Design the carrier that holds one circuit board under a soldering robot, solder side up. Operators lift it out to change boards. 300 a year.

x and y are from the middle of the carrier, heights from its underside.

- Board: 128 x 140 x 1.6 mm, centred. Tooling holes of 3.1 mm at (-58, -60) and (58, 52).
- Parts hang up to 8 mm below the board, within its middle 96 x 120 mm.
- Stands on a flat plate with two 5 mm pins, 5.5 mm high, at (±58, -15): a round one at x = -58, and at x = 58 a diamond one that bears along y only. It must repeat over years of daily changes.
- Corner guides leave 132.4 x 164.4 mm.
- Four board latches turn on M3 shoulder screws at (±37, ±76).
- Two handles, each on two M4 screws, at y = ±37 on the long sides, height 11 mm.
- The iron's tip is at 400 °C; the carrier should draw little heat from the joints.

Heat rules out metal: an aluminium carrier would cool every joint near the rim. Phenolic laminate insulates, stands brief contact with solder and mills well. I make it 132 x 164 x 18 mm, which leaves 0.2 mm to the guides on each side.

A pocket of 100 x 124 mm, 10 mm deep, clears the hanging parts by 2 mm at the sides and below, and by 0.3 mm at its corners. The board rests on a rim 14 mm wide at its long edges and 8 mm at the others. The pocket's corners have a 6 mm radius, milled with a 10 mm cutter. 9 mm corners would suit a 16 mm cutter, but they would reach 0.9 mm into the corners of the 96 x 120 mm that the parts may fill. 8 mm of floor remains.

Laminate would wear where it meets the pins, so hardened bushes are pressed into 7.97 mm holes from below. The latches turn on their screws daily, so these get brass inserts in M5 threads. The handle screws stay put and hold directly in M4 threads 10 mm deep.

Two 3.05 mm holes take glued pins for the board. These and the bushes lie off the middle, so board and carrier each go on one way only.

The model, in FreeCAD:

```python
"""Fixture."""

import FreeCAD as App
import Part
from FreeCAD import Vector

UP = Vector(0, 0, 1)
DOWN = Vector(0, 0, -1)
PITCH = {3: 0.5, 4: 0.7, 5: 0.8, 6: 1, 8: 1.25, 12: 1, 16: 1}
LEAD_IN = 0.5


def grid(xs, ys, zs):
    return [Vector(x, y, z) for x in xs for y in ys for z in zs]


def both(half, middle=0):
    return (middle - half, middle + half)


FIXTURE_W = 132
FIXTURE_D = 164
FIXTURE_T = 18
NEST_PINS = grid(both(58), [-15], [0])
BUSH_L = 8
BUSH_HOLE = 7.97
HANDLE_L = 86
HANDLE_BAR = 10
HANDLE_Z = 11
HANDLE_SCREWS = grid([0], both((HANDLE_L - HANDLE_BAR) / 2 - 1), [0])
LATCH_X = both(37)
LATCH_Y = 76
INSERT_L = 6
WORK_D = 140
WORK_PINS = [Vector(-58, -60, 0), Vector(58, 52, 0)]  # they take the board one way only


def shifted(points, x=0, y=0, z=0):
    return [p + Vector(x, y, z) for p in points]


def pad(xs, ys, zs, radius):
    """A box between the given limits, its upright edges rounded."""
    box = Part.makeBox(xs[1] - xs[0], ys[1] - ys[0], zs[1] - zs[0], Vector(xs[0], ys[0], zs[0]))
    upright = [e for e in box.Edges if abs(e.Vertexes[0].Z - e.Vertexes[1].Z) > 0.001]
    return box.makeFillet(radius, upright)


def holes(shape, d, points, way, depth):
    for p in points:
        shape = shape.cut(Part.makeCylinder(d / 2, depth, p, way))
    return shape


def sinks(shape, d, bore, points, way):
    """A 90 degree countersink or lead-in from d down to the bore."""
    for p in points:
        shape = shape.cut(Part.makeCone(d / 2, bore / 2, (d - bore) / 2, p, way))
    return shape


def seat(shape, d, points, way, depth):
    """A bore with its lead-in."""
    shape = holes(shape, d, points, way, depth)
    return sinks(shape, d + 2 * LEAD_IN, d, points, way)


def tapped(shape, m, points, way, depth):
    """A blind thread, with the tap drill's hole three pitches deeper."""
    shape = holes(shape, m, points, way, depth)
    return holes(shape, m - PITCH[m], points, way, depth + 3 * PITCH[m])


part = pad(both(FIXTURE_W / 2), both(FIXTURE_D / 2), (0, FIXTURE_T), 3)
part = part.cut(pad(both(FIXTURE_W / 2 - 16), both(WORK_D / 2 - 8), (FIXTURE_T - 10, FIXTURE_T), 6))  # room for the board's parts, in the corners too
part = holes(part, 3.05, WORK_PINS, UP, FIXTURE_T)
part = seat(part, BUSH_HOLE, NEST_PINS, UP, BUSH_L + 1.5)
part = tapped(part, 5, grid(LATCH_X, both(LATCH_Y), [FIXTURE_T]), DOWN, INSERT_L + 2)
for side in (-1, 1):
    part = tapped(part, 4, shifted(HANDLE_SCREWS, side * FIXTURE_W / 2, 0, HANDLE_Z), Vector(-side, 0, 0), 10)

result = part.removeSplitter()
Part.show(result)
```
